Please design the lower half of a portable video recorder's case. Datum: the centre of the rim, z up, the hinge at +y.

- Lid: outline 356 × 240 mm with 30 mm corners, and a soft gasket 2.8 to 8.2 mm in from the edge. It swings on 4 × 40 mm pins at y = 130, z = 0, by 3 mm ribs at x = ±88.5 and ±124.
- Tray: 328 × 212 mm with 17 mm corners, on M3 studs at (±159, −85), (±159, 20) and (±148, 97), 80 mm below the rim.
- Two latches, 33 mm wide, on 4 mm pins at x = ±103, y = −124, z = −23.
- Handle: legs from x = ±48 to ±76, on 4 mm pins at y = −124, z = −37.
- A vent valve for a 12 mm hole in a 3 mm wall, in front.
- Padlocks: the lid has two ears in front, with 6 mm holes at x = ±130, y = −127.5.

The full case weighs under 5 kg; allow 150 N at the handle. It meets rain, mud and drops. 600 a year.

So many ears, knuckles and bosses on one shell call for injection moulding, even at 600 a year. ABS takes knocks and moulds easily.

The tub is 90 mm deep with 3 mm walls and 1.5 degrees of draft. At the tray's level it is still almost 1 mm clear all round. A skirted rim, 9 mm high, stiffens the mouth and gives the gasket its seat.

Everything draws straight up or down, so the tool needs no slides. What lies across, the pin holes and the vent's hole, is drilled in a jig afterwards. The hinge knuckles are cored out to about 3 mm walls, or they would sink. Six low bosses take melted-in M3 inserts.

Each handle leg hangs between two ribs, which draft leaves 2.2 mm thick at the pin. At 150 N, each rib's hole sees 150 / 4 / (4 × 2.2) = 4.3 MPa. The ribs meet the wall at sharp inside corners, a weak spot that a drop test has to judge.

The slots in the strap lugs at the sides run right through, 3 × 36 mm. If they stopped 3 mm short of the top, as the skirt's hollow does, no strap could pass. They still draw straight.

The part in CadQuery (millimetres):

```python
"""Case base."""

import math
import cadquery as cq


def sin(degrees):
    return math.sin(math.radians(degrees))


def cos(degrees):
    return math.cos(math.radians(degrees))


def tan(degrees):
    return math.tan(math.radians(degrees))


CASE_W = 356
CASE_D = 240
CASE_R = 30
BASE_H = 90
RIM_W, RIM_H, WALL, DRAFT, FLOOR_R = 8, 9, 3, 1.5, 10
HINGE_Y = 130
KNUCKLE_H = 8.6
KNUCKLES = [(61, 86.7), (90.3, 122.2), (125.8, 152)]
PIN_D = 4
PIN_L = 40
LATCH_X = 103
LATCH_W = 33
LATCH_PIN = (-124, -23)
HANDLE_PIN = (-124, -37)
HANDLE_LEG = (48, 76)
PADLOCK_X, VENT_Z, VENT_HOLE = 130, -26, 12
INSERT_HOLE = 4
BOSS_D = 8
TRAY_Z = -80
PANEL_POSTS = [(s * x, y) for x, y in ((159, -85), (159, 20), (148, 97)) for s in (-1, 1)]


def at(origin, z_dir, x_dir=(0, 1, 0)):
    return cq.Plane(origin=origin, xDir=x_dir, normal=z_dir)


def case_outline(inset, z=0):
    outline = (
        cq.Sketch()
        .rect(CASE_W - 2 * inset, CASE_D - 2 * inset)
        .vertices()
        .fillet(CASE_R - inset)
        .reset()
    )
    return cq.Workplane("XY", origin=(0, 0, z)).placeSketch(outline)


def lug(x, width, y0, y1, height, lean=(0, 0), z=0):
    """A drafted rib or block that stands on the level z; lean draws its ends at y0 and y1 further in."""
    draft = abs(height) * tan(0.6)
    return (
        cq.Workplane("XY", origin=(x, (y0 + y1) / 2, z))
        .rect(width, y1 - y0)
        .workplane(offset=height)
        .moveTo(0, (lean[0] - lean[1]) / 2)
        .rect(width - 2 * draft, y1 - y0 - sum(lean) - 2 * draft)
        .loft(ruled=True)
    )


def case_shell(height, bosses, boss_top):
    """A tub that hangs from its skirted rim at z = 0, with bosses for M3 inserts."""
    room = (
        case_outline(RIM_W + WALL)
        .extrude(WALL - height, taper=DRAFT)
        .faces("<Z")
        .edges()
        .fillet(FLOOR_R - WALL)
    )
    rim = (
        case_outline(0)
        .extrude(-RIM_H, taper=DRAFT)
        .cut(case_outline(2.5, -RIM_H).extrude(RIM_H - WALL, taper=DRAFT))
    )
    shell = (
        case_outline(RIM_W)
        .extrude(-height, taper=DRAFT)
        .faces("<Z")
        .edges()
        .fillet(FLOOR_R)
        .union(rim)
        .cut(room)
    )

    depth = height - WALL + boss_top
    for x, y in bosses:
        boss = cq.Solid.makeCone(
            BOSS_D / 2 + depth * tan(0.6), BOSS_D / 2, depth + 0.2, cq.Vector(x, y, boss_top - depth - 0.2)
        )
        bore = cq.Solid.makeCylinder(INSERT_HOLE / 2, 6, cq.Vector(x, y, boss_top - 6))
        pilot = cq.Solid.makeCone(
            1.7 - depth * tan(0.6), 1.7, depth - 0.5, cq.Vector(x, y, boss_top - depth + 0.5)
        )
        shell = shell.union(cq.Workplane(obj=boss)).cut(cq.Workplane(obj=bore)).cut(cq.Workplane(obj=pilot))

    padlock_tab = (
        cq.Sketch()
        .rect(16, 18)
        .vertices()
        .fillet(5)
        .reset()
        .push([(0, -1.5)])
        .circle(3, mode="s")
        .reset()
    )
    for x in (-PADLOCK_X, PADLOCK_X):
        shell = shell.union(
            cq.Workplane("XY", origin=(x, -CASE_D / 2 - 6, 0)).placeSketch(padlock_tab).extrude(-WALL)
        )
    return shell


WALL_Y = CASE_D / 2 - RIM_W - 2  # ribs start inside the wall
LATCH_RIBS = [s * (LATCH_X + k * (LATCH_W / 2 + 1.8)) for s in (-1, 1) for k in (-1, 1)]
HINGE_PINS = [at((s * x, HINGE_Y, 0), (s * k, 0, 0)) for s in (-1, 1) for x, k in ((KNUCKLES[0][0], 1), (KNUCKLES[-1][1], -1))]
LATCH_PINS = [at((s * (LATCH_X + PIN_L / 2), *LATCH_PIN), (-s, 0, 0)) for s in (-1, 1)]
HANDLE_PINS = [at((s * (sum(HANDLE_LEG) - PIN_L) / 2, *HANDLE_PIN), (s, 0, 0)) for s in (-1, 1)]
VENT = at((0, RIM_W - CASE_D / 2 - VENT_Z * tan(DRAFT), VENT_Z), (0, -cos(DRAFT), -sin(DRAFT)), (1, 0, 0))


def base_moulding():
    knuckles = [(s * (x0 + x1) / 2, x1 - x0) for s in (-1, 1) for x0, x1 in KNUCKLES]
    base = case_shell(BASE_H, PANEL_POSTS, TRAY_Z)
    for x, width in knuckles:
        knuckle = (
            lug(x, width, CASE_D / 2 - 2, HINGE_Y + 10, -6)
            .union(lug(x, width, HINGE_Y - 7, HINGE_Y + 10, KNUCKLE_H, (4, 0.15)))
            .cut(lug(x, width - 2 * WALL, HINGE_Y - 4, HINGE_Y + 6.9, KNUCKLE_H - WALL, (2.7, 0)))
            .cut(lug(x, width - 2 * WALL + 0.2, HINGE_Y - 4.1, HINGE_Y + 7, 6, z=-6))
            .cut(lug(x, width - 2 * WALL + 0.4, CASE_D / 2 + 0.5, HINGE_Y, WALL, z=-6))
        )
        base = base.union(knuckle)
    for s in (-1, 1):
        strap_lug = lug(s * (CASE_W / 2 + 2), 8, -75, -25, -RIM_H, (4, 4))  # strap lugs
        slot = lug(s * (CASE_W / 2 + 1.8), 3.2, -68, -32, RIM_H + 1, z=-RIM_H)  # their slots, right through
        base = base.union(strap_lug.cut(slot))
    for x in LATCH_RIBS:
        base = base.union(lug(x, WALL, LATCH_PIN[0] - 7, -WALL_Y, -31))
    for s in (-1, 1):
        for x in (HANDLE_LEG[0] - 1.8, HANDLE_LEG[1] + 1.8):
            base = base.union(lug(s * x, WALL, HANDLE_PIN[0] - 7, -WALL_Y, -45))
    return base


base = base_moulding()
for pin in HINGE_PINS + LATCH_PINS + HANDLE_PINS:
    base = base.cut(cq.Workplane(pin).circle(PIN_D / 2).extrude(PIN_L))
base = base.cut(cq.Workplane(VENT).circle(VENT_HOLE / 2).extrude(2 * WALL, both=True))

result = base
```
